At the tail of a quadcopter, one part carries the satellite receiver and the video antenna. Measure from the point midway between the two rear posts, on the main deck. The posts are 3.5 mm thick, 18 mm apart and 20 mm high, with an upper deck on top that ends 4 mm aft; the main deck ends 6.2 mm aft. The battery reaches 6.6 mm aft, from 22.7 to 42.9 mm up. The receiver is 18 x 18 x 5.1 mm, has a plug on its front edge and must see the sky. The antenna has a 3.5 mm stalk, 36 mm long, under a head 15.6 mm across that must stand above the battery; its lead leaves the stalk's lower end and runs forward to the video transmitter, which stands between the decks with its rear face 5.5 mm forward. The aircraft cruises 10 to 30° nose down and often lands on its tail. Printers here run rigid plastics only. Make 400 a year.

Landings on the tail call for a part that gives way and springs back, so it is moulded in TPU. Two sleeves bored 3.35 mm grip the posts and reach from deck to deck, which holds the part without screws.

The antenna stem leans back 30°. It passes behind the battery, ends 47 mm up, above the pack, and comes nearer to upright when the aircraft flies nose down. An upright stem on the same foot would run into the pack. The stem tapers from 9 to 7.2 mm. Its 3.35 mm bore is open to the rear by 2.6 mm, so the soft lips clasp the 3.5 mm stalk and the lead can be laid in.

The receiver's tray leans back 10° for the same reason. The module is pushed in from below, past a 0.5 mm barb on each side, and stops against a rim round a 16.4 mm window to the sky. A notch in front lets its plug in.

CAD program (FreeCAD, mm):

```python
"""Tail mount. Tray for the satellite module, which snaps in from below against the rim, and stem for the video antenna.
x to the left, y aft, z up; the point midway between the rear posts, on the main deck, is (0, 27, 1.5)."""

import FreeCAD as App
import Part
from FreeCAD import Vector
from math import cos, radians, sin, tan

SIDES = (1, -1)
PLATE_T = 1.5
REAR_POST = (9, 27)
POST_L = 20
SLEEVE_R, SLEEVE_BORE = 2.9, 3.35  # the soft sleeves grip their standoffs and reach from plate to plate
STEM_FOOT = (26.4, PLATE_T)
STEM_LEAN = 30
STEM_D = 7.2
STEM_L = 54.4
FOOT_D, FOOT_L, STEM_FLOOR, STEM_SLIT = 9, 30, 15, 2.6
TAIL_AT, TAIL_TILT, TAIL_W, TAIL_H, TAIL_FLOOR = (0, 54.5, -2.9), -10, 23.6, 7.4, 1.2
GPS_W, GPS_H, GPS_WINDOW = 18, 5.1, 16.4
GPS_SOCKET_X, GPS_BARB, GPS_NOTCH = -5, 0.5, (6, 38.5, 48.5)
TAIL_HOLLOWS = [((3.8, 40.2, 4.8), (8, 6.6)), ((0, 32.4, 6.2), (9, 6))]  # middle of the roof, size
TAIL = App.Placement(Vector(*TAIL_AT), App.Rotation(Vector(1, 0, 0), TAIL_TILT))
STEM = App.Placement(Vector(0, *STEM_FOOT), App.Rotation(Vector(1, 0, 0), -STEM_LEAN))


def both(*places):
    """Places on the left side, and their twins on the right."""
    return [(s * p[0], *p[1:]) for p in places for s in SIDES]


def whole(half):
    """A closed outline from its left half, front to rear."""
    return half + [(-x, y, r) for x, y, r in half[::-1] if x]


def rounded(corners):
    """The face of an anticlockwise polygon whose corners (x, y, r) are rounded."""
    arcs = []
    for before, (x, y, r), after in zip(corners[-1:] + corners[:-1], corners, corners[1:] + corners[:1]):
        corner = Vector(x, y, 0)
        a, b = (Vector(p[0] - x, p[1] - y, 0).normalize() for p in (before, after))
        centre = corner + (a + b) * (r / a.cross(b).Length)
        reach = (centre - corner).dot(a)
        arcs.append((corner + a * reach, centre - (a + b).normalize() * r, corner + b * reach))
    edges = []
    for arc, following in zip(arcs, arcs[1:] + arcs[:1]):
        edges += [Part.Arc(*arc).toShape(), Part.LineSegment(arc[2], following[0]).toShape()]
    return Part.Face(Part.Wire(edges))


def polygon(points):
    """The closed wire through the points."""
    return Part.makePolygon(points + points[:1])


half, side, w, roof = TAIL_W / 2, GPS_W / 2, GPS_WINDOW / 2, TAIL_FLOOR + GPS_H

tray = rounded(whole([(8, -28, 1), (9.4, -22.5, 5), (half, -half, 3), (half, half, 1.2)])).extrude(Vector(0, 0, TAIL_H))
tray = tray.makeChamfer(0.5, [e for e in tray.Edges if e.BoundBox.ZMin > TAIL_H - 0.01])
tray = tray.transformed(TAIL.toMatrix())

sleeves = [Part.makeCylinder(SLEEVE_R, POST_L, Vector(*p)) for p in both((*REAR_POST, PLATE_T))]

sections = []
for d, level in ((FOOT_D, 0), (STEM_D, FOOT_L), (STEM_D, STEM_L)):  # the stem thickens toward its foot
    angles = [radians(22.5 + 45 * i) for i in range(8)]
    sections.append(polygon([Vector(d / 2 * cos(a), d / 2 * sin(a), level) for a in angles]))
stem = Part.makeLoft(sections, True, True).transformed(STEM.toMatrix())

tail = tray.multiFuse(sleeves + [stem]).removeSplitter()

# seat on the main deck
tail = tail.cut(Part.makeBox(40, 20, 10, Vector(-20, 33.6 - 20, PLATE_T - 10)))

for p in both((*REAR_POST, PLATE_T)):
    tail = tail.cut(Part.makeCylinder(SLEEVE_BORE / 2, POST_L, Vector(*p)))

# the stem is open at the rear, and clasps the antenna's stalk
bore = Part.makeCylinder(SLEEVE_BORE / 2, STEM_L, Vector(0, 0, STEM_FLOOR))
slit = Part.makeBox(STEM_SLIT, FOOT_D, STEM_L, Vector(-STEM_SLIT / 2, 0, STEM_FLOOR))
for tool in (bore, slit):
    tail = tail.cut(tool.transformed(STEM.toMatrix()))

# way for the antenna's lead
floor = STEM.multVec(Vector(0, 0, STEM_FLOOR))
tail = tail.cut(Part.makeBox(STEM_SLIT, 10, 3, floor - Vector(STEM_SLIT / 2, 10, 0)))

# pocket; its rear wall is plumb, so that it leaves the mould
profile = [(-side, 0), (side - roof * tan(radians(TAIL_TILT)), 0), (side, roof), (-side, roof)]
pocket = Part.Face(polygon([Vector(-side, y, z) for y, z in profile])).extrude(Vector(2 * side, 0, 0))
tail = tail.cut(pocket.transformed(TAIL.toMatrix()))

# a barb on each side
barbs = []
for s in SIDES:
    profile = [(side, 0), (side, TAIL_FLOOR), (side - GPS_BARB, TAIL_FLOOR), (side - GPS_BARB, TAIL_FLOOR - 0.3)]
    barb = Part.Face(polygon([Vector(s * x, 3 - side, z) for x, z in profile])).extrude(Vector(0, 2 * (side - 3), 0))
    barbs.append(barb.transformed(TAIL.toMatrix()))
tail = tail.multiFuse(barbs).removeSplitter()

# window over the patch
window = rounded([(-w, -w, 1), (w, -w, 4), (w, w, 1), (-w, w, 1)]).translated(Vector(0, 0, roof))
tail = tail.cut(window.transformed(TAIL.toMatrix()).extrude(Vector(0, 0, 2)))

# notch for the module's plug
corner = Vector(GPS_SOCKET_X - GPS_NOTCH[0] / 2, GPS_NOTCH[1], -9)
tail = tail.cut(Part.makeBox(GPS_NOTCH[0], GPS_NOTCH[2] - GPS_NOTCH[1], 18, corner))

for (x, y, z), (width, length) in TAIL_HOLLOWS:  # cored from below
    tail = tail.cut(Part.makeBox(width, length, 10, Vector(x - width / 2, y - length / 2, z - 10)))

result = tail.removeSplitter()
Part.show(result)
```
